Wanted: the plate that joins the left side of an animatronic head to its neck. Five a year.

It lies on the outside of the head's 3 mm side plate, and its outer face must be 5 mm further out to fit the neck. All positions are (back, up) in mm from the front dowel.

- Side plate: 3 mm dowels stand out 3 mm at (0,0) and (39.5,−0.5). M3 screws go in from outside at (0,13) and (13.5,13).
- Neck: M4 bolts come from outside at (31,0) and (49,0). Nothing behind the plate can be reached with a spanner.
- A lamp of 6.6 mm diameter stands at (38,11.7) and must stay clear.
- The neck lies flat on the outside, so no heads may show.

At worst 90 N pulls down on this side, 196 mm in front of the front dowel, for a few seconds.

The load is small but far forward. Taking moments about the rear dowel, the front one carries 90 x 235.5/39.5 = 537 N. On 3 mm of dowel, which bears on 2.4 mm between the hole's lead-in and its own chamfer, that is 75 MPa. The neck bolts are only 18 mm apart and see about 1.2 kN, or 77 MPa on the 4 mm of thread under their countersinks. 6061-T6 carries both.

With all features square to one plane, I laser-cut 5 mm plate and drill it in a jig. The dowel holes are reamed from the inner face, 3.3 mm deep, so they stay hidden and the dowels can't bottom. They leave the dowels less than 0.02 mm of play, too little to trust to a jig, so I drill and ream them through the side plate's own holes before its dowels go in, then open them to 3.02 mm in this plate. They take the moment and the M3 screws only clamp; those are countersunk to leave the outside flat.

Since no nut can be reached, the neck holes are tapped M4, with 6 mm countersinks that help to find the thread. The upper edge slopes down toward the back and passes the lamp with 0.7 mm to spare.

The part in build123d (millimetres):

```python
"""Left neck plate. x runs back, y up and z outward from the inner face; the front dowel is at (84, -19)."""

from functools import cache
from build123d import *

THICK = 5
CLEAR = {2.2: 2.4, 3: 3.4, 4: 4.5}
SINK = {2.2: 4.4, 3: 6.8, 4: 9}  # countersinks for ISO 7050 and ISO 10642
LEAD_IN = 0.3
DOWEL = 3  # ISO 2338
DOWEL_SLIP = DOWEL + 0.02
NECK_OUTLINE = [(79.5, -1.5, 1), (79.5, -24, 1), (139, -24, 3), (139, -15.5, 2), (126, -13.5, 10), (99, -1.5, 6)]
NECK_SCREWS, NECK_HOLES, NECK_CHAMFER = ((84, -6), (97.5, -6)), ((115, -19), (133, -19)), 6
NECK_DOWELS, NECK_DOWEL_DEEP = ((84, -19), (123.5, -19.5)), 3.3  # they take the head's moment


def outline(corners):
    """A face through corners (x, y, radius)."""
    with BuildSketch() as sketch:
        with BuildLine():
            FilletPolyline(*[c[:2] for c in corners], radius=[c[2] for c in corners], close=True)
        make_face()
    return sketch.sketch


def on_face(point, normal):
    return Location(Plane(origin=point, z_dir=normal))


def reamed(d, depth=None):
    CounterSinkHole(d / 2, d / 2 + LEAD_IN, depth, 90)


def drilled(holes, top):
    """Through holes (place, kind, size) from the face at height top."""
    for place, kind, d in holes:
        with Locations((*place, top)):
            if kind == "sink":
                CounterSinkHole(CLEAR[d] / 2, SINK[d] / 2, counter_sink_angle=90)
            elif kind == "ream":
                reamed(d)
            else:
                Hole((CLEAR[d] if kind == "clear" else d) / 2)


def neck_holes():
    return [*[(place, "sink", 3) for place in NECK_SCREWS], *[(place, "tap", 4) for place in NECK_HOLES]]


@cache
def make_left_neck_plate():
    with BuildPart() as plate:
        extrude(outline(NECK_OUTLINE), THICK, dir=(0, 0, 1))
        drilled(neck_holes(), THICK)
        with Locations(*[(*place, THICK) for place in NECK_HOLES]):
            CounterSinkHole(4 / 2, NECK_CHAMFER / 2, counter_sink_angle=90)
        with Locations(*[on_face((*place, 0), (0, 0, -1)) for place in NECK_DOWELS]):
            reamed(DOWEL_SLIP, NECK_DOWEL_DEEP)
    return plate.part


result = make_left_neck_plate()
```
